A round window shows the oil level in a vacuum pump's case. This part holds the glass in from outside and can be undone for cleaning.

- Datum: the case's flat end face, depths measured inward.
- Thread in the case: M36 × 1.5, 9.75 deep.
- Stack on a shoulder 12 deep: rubber seal 29 × 34 × 2, to be squeezed to 1.6; glass 34 × 3; slip washer 29 × 34 × 1.
- Clear view: 28 mm.
- Overpressure in the case up to 0.3 bar; oil to 80 °C.
- The fitter must not be able to crush the glass by overtightening.
- Tightened by a flat bar key. 5,000 a year.

Overtightening is the risk, so the ring has its own stop. A 39 mm rim, 1.2 mm thick, lands on the case's face. The body then reaches 12 − 1.6 − 3 − 1 = 6.4 mm in, which squeezes the seal by about 0.4 mm however hard the key is pulled.

The gas load is small: 0.03 N/mm² on a 34 mm disc is 27 N. About 4 mm of M36 × 1.5 thread in 6061-T6 carries that easily, and the alloy turns cleanly from bar.

Behind the rim the thread is relieved to 34 mm for 2 mm, so the tool can run out and the rim can seat. A 0.6 mm chamfer starts the thread.

The bore is 28 mm for the full view. Two broached notches, 3 mm wide and 30.4 mm across, take a bar key without raising the ring's outline.

The model, in OpenSCAD:

```openscad
// Glass ring.

$fn = 96;

glass_view = 28;
glass_thread = 36;
ring_d = 39;
ring_rim = 1.2;
ring_l = 6.4;

r = glass_view / 2;
t = glass_thread / 2;

difference() {
    rotate_extrude()
        polygon([
            [r, -ring_rim], [ring_d / 2, -ring_rim], [ring_d / 2, 0],
            [t - 1, 0], [t - 1, 2], [t, 2],
            [t, ring_l - 0.6], [t - 0.6, ring_l], [r, ring_l]
        ]);
    cube([glass_view + 2.4, 3, 4 * ring_l], center = true);  // notches for the key
}
```
